Inside the drum of a header auger, fingers turn on a bar that stands still and off centre. One web at each end of that bar joins it to a fixed axle.

- Axle and bar are both 31.75 mm; their axes are 40 apart and parallel.
- The axle is joined for good. The bar must come out to change the fingers, and must neither turn nor slide.
- Load: 1.5 kN on the bar in any direction, which tries to turn the web about the axle with 60 Nm.
- The drum turns round all this, 275 inside.
- Dust gets in, and there is no regular greasing.
- 400 a year.

Two parallel bars 40 apart call for a simple link. It is laser-cut from 19.05 mm mild steel, with two bores of 32.05 and round ends of 29 radius.

The axle is welded into one bore. At the other, a 10 mm hole is drilled across the link for a common 10 × 60 spring pin, which can be driven out to free the bar. The pin sets two sizes. The link is 58 wide, so a 60 pin passes right through it, and the 19.05 thickness leaves 4.5 mm of steel on each side of the hole.

Between the bores 8 mm of metal remains. Across a bore, 60 Nm gives 60,000 / 8,900 = 7 MPa, so strength isn't the limit.

The farthest point is 69 from the axle's axis, half the drum's inner radius. The link is symmetrical and fits either end.

CAD program (CadQuery, mm):

```python
"""Crank web."""

import cadquery as cq

BLOCK = 19.05
SHAFT = 31.75
PIN_D = 10
FINGER_THROW = 40
WEB_R = 29


def make_crank_web():
    web = (
        cq.Workplane("XY", origin=(FINGER_THROW / 2, 0, -BLOCK / 2))
        .slot2D(FINGER_THROW + 2 * WEB_R, 2 * WEB_R)
        .extrude(BLOCK)
        .faces(">Z")
        .workplane(origin=(0, 0, 0))
        .pushPoints([(0, 0), (FINGER_THROW, 0)])
        .hole(SHAFT + 0.3)
    )
    pin = (
        cq.Workplane("XZ", origin=(FINGER_THROW, 0, 0))
        .circle(PIN_D / 2)
        .extrude(40, both=True)
    )
    return web.cut(pin)


result = make_crank_web()
```
